Where a robot's cable harness enters the elbow housing, the loop outside tugs at it with every move. A pair of these parts must take that pull, so that the plugs inside do not.

- Harness: Ø16, with plugs already on its end, so nothing closed can be threaded over it.
- It wears a slit rubber grommet. Its waist is Ø22 and 10 mm long, between a Ø32 collar, which sits in the housing's hole, and a bulge outside.
- Housing: a flat face with two M5 threads 49 mm apart, one each side of the hole's centre.
- Pull: take 100 N in any direction.
- The grommet must be gripped before the set is fixed to the housing.
- Both parts of the pair should be the same piece.
- 3,000 pieces a year.

Two like halves close round the grommet. Each is cut by laser from 10 mm 6061 plate, as thick as the waist is long, and needs only three holes afterwards.

Together they form a Ø21 bore, which squeezes the Ø22 waist by 1 mm. How well that holds the cable needs a pull test.

To make one piece serve as both halves, each has a Ø4.5 clearance hole 15 mm to one side of the bore's centre and an M4 thread 15 mm to the other. Turned half round, hole meets thread, and two screws draw the pair together on the bench. The shoulders are 38 mm wide, which leaves 1.75 mm of metal outside the clearance hole, its thinnest wall; between hole and bore there are 2.25 mm.

Beyond the 14 mm shoulder each half narrows to a 19 mm ear. Its Ø5.5 hole lies 24.5 mm from the centre, over the housing's M5 thread. The narrow ear leaves the cross screw's head free beside it.

The model, in build123d:

```python
"""Entry clamp."""

import math
from collections import namedtuple
from build123d import *

Bore = namedtuple("Bore", "name plane d depth lead points blind", defaults=[0, ((0, 0),), False])
Bolts = namedtuple("Bolts", "name plane points d length grip through", defaults=[0])  # plane: the tapped face


def top(z, x=0, y=0):
    return Plane((x, y, z), (1, 0, 0), (0, 0, 1))


def far(y, x=0, z=0):
    return Plane((x, y, z), (1, 0, 0), (0, -1, 0))


def front(x, z=0):
    return Plane((x, 0, z), (0, 1, 0), (1, 0, 0))


def back(plane, along=0):
    """The plane that lies so far along this one's normal and faces the other way."""
    return Plane(plane.origin + plane.z_dir * along, plane.x_dir, -plane.z_dir)


def flip(points):
    """The same points, seen from the back."""
    return tuple((u, -v, *rest) for u, v, *rest in points)


def polar(radius, angle):
    return radius * math.cos(math.radians(angle)), radius * math.sin(math.radians(angle))


def ring(pcd, count, start=0):
    return tuple(polar(pcd / 2, start + 360 * k / count) for k in range(count))


STOCK = 2.5
PITCH = {3: 0.5, 4: 0.7, 5: 0.8, 6: 1, 8: 1.25, 10: 1.5, 12: 1.75, 16: 2, 20: 1.5, 48: 2}
CLEAR = {3: 3.4, 4: 4.5, 5: 5.5, 6: 6.6, 8: 9, 10: 11, 12: 13.5, 16: 18}
PORT_PITCH = 1
ELBOW_HALF = 58
ELBOW_WALL = 8
HARNESS_ENTRY = (135, 95)
ENTRY_AT = far(-ELBOW_HALF, *HARNESS_ENTRY)
ENTRY_THICK = 10
ENTRY_BORE = 21
ENTRY_SHOULDER = 14
ENTRY_EDGE = ((0, -19, 0), (ENTRY_SHOULDER, -19, 0), (ENTRY_SHOULDER, -9.5, 1), (31, -9.5, 6))
ENTRY_BOLTS = Bolts("entry clamp", ENTRY_AT, ring(49, 2), 5, 20, ENTRY_THICK, ELBOW_WALL + 5)
ENTRY_THREAD = Bolts("cross screw", back(front(0, ENTRY_THICK / 2)), ((15, 0),), 4, 25, ENTRY_SHOULDER, ENTRY_SHOULDER)
ENTRY_HOLES = (Bore("cross screw", front(ENTRY_SHOULDER, ENTRY_THICK / 2), CLEAR[4], ENTRY_SHOULDER, 0, ((-ENTRY_THREAD.points[0][0], 0),)),
               Bore("wall screw", top(ENTRY_THICK), CLEAR[5], ENTRY_THICK, 0, ENTRY_BOLTS.points[:1]))


def outline(corners, inset=0):
    """The face inside corners (u, v, radius), or inside a circle of that radius, drawn in by inset."""
    if not isinstance(corners, tuple):
        return Face(Wire.make_circle(corners - inset))
    if sum(a[0] * b[1] - a[1] * b[0] for a, b in zip(corners, corners[1:] + corners[:1])) < 0:
        corners = corners[::-1]
    spots, turns = [Vector(u, v) for u, v, _ in corners], []
    for k, (spot, (_, _, radius)) in enumerate(zip(spots, corners)):
        come, go = (spot - spots[k - 1]).normalized(), (spots[(k + 1) % len(spots)] - spot).normalized()
        half = math.atan2(come.cross(go).Z, come.dot(go)) / 2
        inward, side = Vector(0, 0, 1).cross(come + go).normalized(), math.copysign(1, half)
        room = 0.498 * min((spot - spots[k - 1]).length, (spots[(k + 1) % len(spots)] - spot).length)
        radius = min(radius, room / abs(math.tan(half)))
        spot += inward * (inset / math.cos(half))
        radius = max(radius - side * inset, 0.5) if radius else 0
        run = radius * abs(math.tan(half))
        turns.append((spot - come * run, spot + inward * (side * radius * (1 / math.cos(half) - 1)), spot + go * run))
    edges = []
    for (start, middle, end), following in zip(turns, turns[1:] + turns[:1]):
        if (end - start).length > 1e-6:
            edges.append(Edge.make_three_point_arc(start, middle, end))
        edges.append(Edge.make_line(end, following[0]))
    return Face(Wire(edges))


def drum(plane, section):
    """A body of revolution about the plane's normal, from corners (radius, height, fillet)."""
    face = Plane.XZ * outline(tuple((r, z, *(size or [0])) for r, z, *size in section))
    return plane * Solid.revolve(face, 360, Axis.Z)


def remove(*solids):
    add(list(solids), mode=Mode.SUBTRACT)


def pitch_of(bolts):
    return PORT_PITCH if bolts.name.endswith("port") else PITCH[bolts.d]


def depths(bolts):
    """How deep a hole is tapped, and how deep it is drilled."""
    tapped = math.ceil(bolts.length - bolts.grip + 1.5 * pitch_of(bolts))
    return (bolts.through,) * 2 if bolts.through else (tapped, tapped + math.ceil(2 * pitch_of(bolts)))


def tap(*patterns):
    cutters = []
    for bolts in patterns:
        (tapped, drilled), r, core = depths(bolts), bolts.d / 2, tap_drill(bolts) / 2
        point = ((core, -tapped), (core, -drilled)) if drilled > tapped else ()
        cutters += pattern(bolts, ((0, 0), (r, 0), (r, -tapped), *point, (0, -drilled)))
    remove(*cutters)


def tap_drill(bolts):
    return round(bolts.d - pitch_of(bolts) + 0.01, 1)


def pattern(feature, section):
    return [drum(Plane(feature.plane.location * Pos(point)), section) for point in feature.points]


def sink(*bores):
    cutters = []
    for bore in bores:
        r, mouth = bore.d / 2, bore.d / 2 + bore.lead
        lead = ((mouth, 0), (r, -bore.lead)) if bore.lead else ()
        cutters += pattern(bore, ((0, STOCK + 1), (mouth, STOCK + 1), *lead, (r, -bore.depth), (0, -bore.depth)))
    remove(*cutters)


def entry_clamp_outline():
    with BuildSketch() as sheet:
        add(outline(ENTRY_EDGE + flip(ENTRY_EDGE)[::-1]))
        Circle(ENTRY_BORE / 2, mode=Mode.SUBTRACT)
    return sheet.sketch


with BuildPart() as half:
    extrude(entry_clamp_outline(), ENTRY_THICK)
    sink(*ENTRY_HOLES)
    tap(ENTRY_THREAD)

result = half.part
```
